Between the gear and the motor of a robot's wrist joint, this plate centres one on the other, carries the motor shaft's front bearing and keeps the gear's grease out of the motor. From the gear's rear face, 62 mm across, a 46 mm recess goes 1.8 mm forward, with the 43 mm rim of the turning flexspline 2.5 mm in and the wave generator 3 mm in; behind, the motor's cup has a 62 mm face and a 43.05 mm bore, and its windings start 3 mm inside that face with a 31.5 mm opening. The 15 mm shaft runs in a 15 x 24 x 5 bearing and a 15 x 21 x 3 seal, six M3 screws on a 55 mm circle pass through everything and carry up to 28 N m, and with three joints in each robot 300 plates are needed a year.

Every fit on this plate has to share one axis, so it is turned from 6061-T6 bar.

A 46 mm nose, 1.5 mm long, enters the gear's recess and stops 1 mm short of the flexspline and 1.5 mm short of the wave generator. On the other side a 43 mm spigot, 2 mm long, centres the motor cup. Between them a 3 mm flange is clamped by the six M3 screws, so the plate needs no fastening of its own. At 28 N m each screw takes 170 N.

Seal and bearing sit one behind the other. The seal is pressed into a 21 mm bore on the gear's side. The bearing goes into a 24.02 mm seat from the motor's side, against the step between the two bores. It is bonded there, as the seat is 0.02 mm loose and the step holds it only towards the gear.

To give the bearing its full 5 mm, a 28 mm boss reaches into the opening of the windings and clears them by 1.75 mm all round.

CAD program (build123d, mm):

```python
"""Wrist adapter plate."""

import math
from types import SimpleNamespace as Sizes
from build123d import *

CLEAR = {2.5: 2.9, 3: 3.4, 4: 4.5, 5: 5.5, 6: 6.6, 8: 9}
LEAD = 0.5  # a hole's cut starts this far outside the face
FIT = 0.03  # play of a pilot
BOND = 0.05  # play of a bonded seat
BOARD_T = 1.6
CUP_WALL = 4
RING_SEAT = 4
READ_GAP = 1.5
TUBE_SEAT = 4.5
TUBE_PLAY = 1.2
RING_LIP = 1.3
EFFICIENCY = 0.7  # of a strain wave gear


def joint_sizes(**given):
    """The sizes of the whole joint, of which this plate needs a few. The gear's rear face is at z = reducer_l, 26.5 here; +z leads to the motor."""
    s = Sizes(**given)
    s.cam_front, s.cam_rear, s.adapter_front = s.reducer_l - 10, s.reducer_l - 3, s.reducer_l - 1.5
    s.front_bearing = s.adapter_front + s.seal[1] + 0.5
    s.cup_front = s.reducer_l + s.adapter_t
    s.ring_front = s.cup_front + 3
    s.ring_rear = s.ring_front + s.ring_t
    s.stack_front = s.cup_front + s.winding + 3
    s.stack_rear = s.stack_front + s.stack
    s.rear_bearing = s.stack_rear + s.winding + 1
    s.boss, s.boss_rear = s.bearing[0] + 3.5, s.rear_bearing + s.bearing[1] + 1.2
    s.brake_front = s.rear_bearing + CUP_WALL
    s.brake_rear = s.brake_front + s.brake_t
    s.brake_seat = s.rear_bearing + s.brake_screw
    s.encoder_front = s.brake_rear + 0.5
    s.shaft_front, s.shaft_rear, s.nose = s.cam_front - 3, s.encoder_front + RING_SEAT, s.shaft - 2
    s.driver = s.shaft_rear + READ_GAP
    s.board_top = s.driver + BOARD_T
    s.output_ring = s.board_top + READ_GAP
    s.tube_rear = s.output_ring + TUBE_SEAT
    s.ring_top = s.tube_rear + TUBE_PLAY + RING_LIP
    s.lane = s.pole + 0.2  # from plug to plug in a socket
    s.rated = min(math.floor(s.motor_nm * s.ratio * EFFICIENCY), s.gear_mean)
    s.shaft_bore = s.liner = s.tube + 2  # the last is the hole for the output flange's grommet
    s.lid = s.drum - 9
    s.lid_pcd, s.lid_bore = s.lid - 11, s.lid - 18
    return s


WRIST_SOCKET = Sizes(od=70, d=61, depth=9, m=3, n=6, screw=10, band=True)
SMALL = joint_sizes(name="Wrist", drum=72, length=81, wall=3.5, mouth=66, ring_t=7, socket=WRIST_SOCKET, web=5,
                    gear="flat unit 17", reducer_d=62, reducer_l=26.5, pcd=55, bolts=(6, 3, 35), bolt_seat=4.5, out_d=43, out_t=10.5,
                    out_pcd=24, out_bolts=(8, 3, 10), pilot=16,
                    adapter_t=3, cup=47, motor=43, air_gap=30, rotor_bore=21, stack=13, winding=3, shaft=15, bearing=(24, 5),
                    bearing_no=6802, seal=(21, 3),
                    brake=40, brake_t=9, brake_pcd=34, brake_screw=10, encoder=27, tube=8, board=40, pole=3.2, port_l=13, port_r=14.8,
                    motor_nm=0.22, brake_nm=0.3, ratio=100, gear_nm=16, gear_mean=27, peak=28, amps=5,
                    supply="side-entry sockets with 1.5 mm contacts for 10 A", grams=(280, 120, 50, 80, 28, 55, 25))
DOWN = (Align.CENTER, Align.CENTER, Align.MAX)
CUT = Mode.SUBTRACT


def section(points, plane=Plane.XZ):
    with BuildSketch(plane) as sketch:
        Polygon(*points, align=None)
    return sketch.sketch


def broken(points):
    """A half section from (diameter, z) corners; a third number chamfers that corner."""
    flat, out = [Vector(p[0] / 2, p[1]) for p in points], []
    for k, (p, here) in enumerate(zip(points, flat)):
        near = (flat[k - 1], flat[(k + 1) % len(flat)])
        out += [here + (q - here).normalized() * p[2] for q in near] if len(p) > 2 and p[2] else [here]
    return [(round(v.X, 4), round(v.Y, 4)) for v in out]


def polar(d, n, z=0, start=0, down=False):
    return [Rot(0, 0, start + 360 * k / n) * Pos(d / 2, 0, z) * Rot(180 * down, 0, 0) for k in range(n)]


def bored(d, depth):
    with Locations((0, 0, LEAD)):
        Cylinder(d / 2, depth + LEAD, align=DOWN, mode=CUT)


def bolt_places(s, z):
    return polar(s.pcd, s.bolts[0], z, 180 / s.bolts[0], down=True)


def adapter_profile(s):
    seat, end, nose, spigot, boss = s.bearing[0] + 0.02, s.front_bearing + s.bearing[1], s.out_d + 3 - FIT, s.motor + BOND - FIT, s.bearing[0] + 4
    return broken([(s.seal[0], s.adapter_front, 0.3), (nose, s.adapter_front, 0.3), (nose, s.reducer_l), (s.reducer_d, s.reducer_l),
                   (s.reducer_d, s.cup_front), (spigot, s.cup_front),
                   (spigot, s.cup_front + 2, 0.3), (boss, s.cup_front + 2), (boss, end), (seat, end, 0.3), (seat, s.front_bearing),
                   (s.seal[0], s.front_bearing)])


s = SMALL

with BuildPart() as plate:
    revolve(section(adapter_profile(s)), Axis.Z)
    with Locations(*bolt_places(s, s.reducer_l)):
        bored(CLEAR[s.bolts[1]], s.adapter_t)

result = plate.part
```
